When a pool cleaner rides over a step, its two leaning tubes would hang up on the edge. This part keeps them clear.

Heights run up the tubes from the lower sockets' mouths; offsets are from the middle between the tubes.

- The lower tube's outer face is at 38 mm offset; keep a step's edge at least 70 mm off it near the lower third.
- Fixings: at each end, slots of 19.3 × 3.3 mm at 48.5 mm offset, through two ribs 2.6 mm thick, centred 3 and 15 mm beyond the mouth. A third rib at 24 mm closes the way. A 2.6 mm spine runs down the middle of the slots. The upper mouths are at 374 mm.
- Between 15 and 44 mm height it passes a gap 33 mm wide.
- A strut, made to suit, ties it to the tube at 75 mm.
- 30 N knocks at the crest; removable by hand.
- 50,000 a year, for sun and pool water.

A bow that gives a little rides over an edge better than a stiff bracket, so this is a moulded polypropylene strip, 19 mm wide and 3 thick. Its outer face crests 123.4 mm from the tubes' middle, 85 mm clear of the lower tube, about 135 mm up. From there it falls away gently to the top, so a step's edge slides along it.

Two ribs, 6 mm high and 2.4 thick, run along the edges on the tube side. They stiffen the strip against the 30 N knock and leave the outside smooth.

Each end is a fork that straddles the socket's spine. Its prongs reach 22 mm in and carry barbs 0.8 mm proud, which latch behind the second rib with 0.3 mm to spare. The slot between the prongs is 3.8 mm wide and opens to 5.2 at the tip, so they can close over the spine. The barbs are ramped at 35°, so that a firm pull frees them. Bevelled tips lead the fork in.

The part in CadQuery (millimetres):

```python
"""Bumper strap."""

import math
import cadquery as cq

DRAFT = 0.7
CATCH_GAP = 0.3  # behind every barb, so that it latches at the ends of the tolerances
BODY_TOP, HEAD_AT = 38, 412  # mouths of the tube sockets
RIB_T = 2.6
BAR_W = 19
BAR_T = 3
BAR_OFF = 48.5
RIB_STEPS = (3, 15, 24)  # cross ribs from a tube socket's mouth
FORK_W = 3.8
FORK_MOUTH = 5.2
FORK_BARB = 0.8
FORK_RAMP = 35
FORK_LEAD = 4
FORK_BEVEL = 0.7
STRIP_RIB_T = 2.4
STRAP_KNEES, STRAP_BOW, STRAP_RADII = (53, 146, 384), 140, (20, 110, 80)
STRAP_RIBS, STRAP_FORK_ROOT = dict(height=6, start=62, end=402), 8


def tan(angle):
    return math.tan(math.radians(angle))


SLOPE = tan(DRAFT)


def both_sides(half):
    """The corners of a symmetric outline from those of its right half."""
    return [*half, *[(-x, y) for x, y in reversed(half) if x]]


FORK_TIP = RIB_STEPS[2] - RIB_T / 2 - 0.7
BAR_FROM, BAR_TO = BODY_TOP - FORK_TIP, HEAD_AT + FORK_TIP
STRAP_PATH = [(BAR_OFF, STRAP_KNEES[0]), (STRAP_BOW, STRAP_KNEES[1]), (BAR_OFF, STRAP_KNEES[2])]


def centre_line(points, radii):
    """A strip's middle, seen from the side."""
    line = cq.Workplane("YZ").moveTo(*points[0])
    corners = [cq.Vector(*point) for point in points]
    for before, knee, after, radius in zip(corners, corners[1:], corners[2:], radii):
        arriving, leaving = knee - before, after - knee
        length = radius * math.tan(arriving.getAngle(leaving) / 2)
        arc_from = knee - arriving.normalized() * length
        arc_to = knee + leaving.normalized() * length
        line = line.lineTo(arc_from.x, arc_from.y).tangentArcPoint((arc_to.x, arc_to.y), relative=False)
    return line.lineTo(*points[-1]).wire()


def strip_ribs(knees, radii, height, start, end):
    """Two ribs along the edges of a strip, on the side of the tubes; they run out in ramps"""
    (y0, z0), (y1, z1) = knees[:2]
    first = (y0 + (y1 - y0) * (start - z0) / (z1 - z0), start)
    last = (knees[-1][0], end)
    frames = [
        cq.Plane(origin=(0, *first), xDir=(-1, 0, 0), normal=(0, y1 - y0, z1 - z0)),
        cq.Plane(origin=(0, *last), xDir=(-1, 0, 0), normal=(0, 0, 1)),
    ]
    foot, top = STRIP_RIB_T / 2, STRIP_RIB_T / 2 - height * tan(2)
    profile = both_sides([(foot, 0), (foot, BAR_T / 2), (top, BAR_T / 2 + height)])
    ribs = cq.Workplane(frames[0])
    for middle in ((BAR_W - STRIP_RIB_T) / 2, -(BAR_W - STRIP_RIB_T) / 2):
        ribs = ribs.polyline([(middle + x, y) for x, y in profile]).close()
    path = centre_line([first, *knees[1:], last], radii[1:])
    ribs = ribs.sweep(path.val(), transition="transformed")
    for frame, inward in zip(frames, (1, -1)):
        ramp = (
            cq.Workplane(cq.Plane(origin=frame.origin, xDir=frame.yDir, normal=frame.xDir))
            .polyline([
                (BAR_T / 2, 0),
                (BAR_T / 2 + 2 * height, 3 * inward * height),
                (BAR_T / 2 + 2 * height, -inward),
                (BAR_T / 2, -inward),
            ])
            .close()
            .extrude(BAR_W, both=True)
        )
        ribs = ribs.cut(ramp)
    return ribs


def forked_strip(knees, radii, ribs, root):
    """A bowed strip with a barbed fork at each end."""
    edge, catch = BAR_W / 2, RIB_STEPS[1] + RIB_T / 2 - SLOPE * BAR_W / 2
    barb = BODY_TOP - catch - CATCH_GAP - FORK_BARB / tan(FORK_RAMP)

    points = [(knees[0][0], BAR_FROM - 5), *knees, (knees[-1][0], BAR_TO + 5)]
    strip = centre_line(points, radii).offset2D(BAR_T / 2).extrude(BAR_W, both=True)
    for z, inward in ((BAR_FROM, 1), (BAR_TO, -1)):
        for face in (1, -1):
            bevel = [(BAR_T / 2 - FORK_BEVEL, 0), (BAR_T / 2, FORK_LEAD), (BAR_T / 2, 0)]
            strip = strip.cut(
                cq.Workplane("YZ")
                .polyline([(knees[0][0] + face * y, z + inward * along) for y, along in bevel])
                .close()
                .extrude(BAR_W, both=True)
            )

    lower = [
        (edge - 0.7, BAR_FROM),
        (edge + FORK_BARB, barb - 0.6),
        (edge + FORK_BARB, barb),
        (edge, BODY_TOP - catch - CATCH_GAP),
    ]
    upper = [(x, BODY_TOP + HEAD_AT - z) for x, z in reversed(lower)]
    outline = cq.Workplane("XZ").polyline(both_sides([*lower, *upper])).close().extrude(STRAP_BOW, both=True)
    strip = strip.intersect(outline)

    mouth = both_sides([(FORK_W / 2 - 0.1, -FORK_TIP), (FORK_MOUTH / 2, 0), (FORK_W / 2 - 0.1, FORK_TIP)])
    for z in (BAR_FROM, BAR_TO):
        end = cq.Workplane("XZ", origin=(0, 0, z))
        strip = strip.cut(end.slot2D(2 * (FORK_TIP + root), FORK_W, 90).extrude(STRAP_BOW, both=True))
        end = cq.Workplane("XZ", origin=(0, 0, z))
        strip = strip.cut(end.polyline(mouth).close().extrude(STRAP_BOW, both=True))

    return strip.union(strip_ribs(knees, radii, **ribs))


def make_bumper_strap():
    """Keeps the tubes off steps and corners"""
    return forked_strip(STRAP_PATH, STRAP_RADII, STRAP_RIBS, STRAP_FORK_ROOT)


result = make_bumper_strap()
```
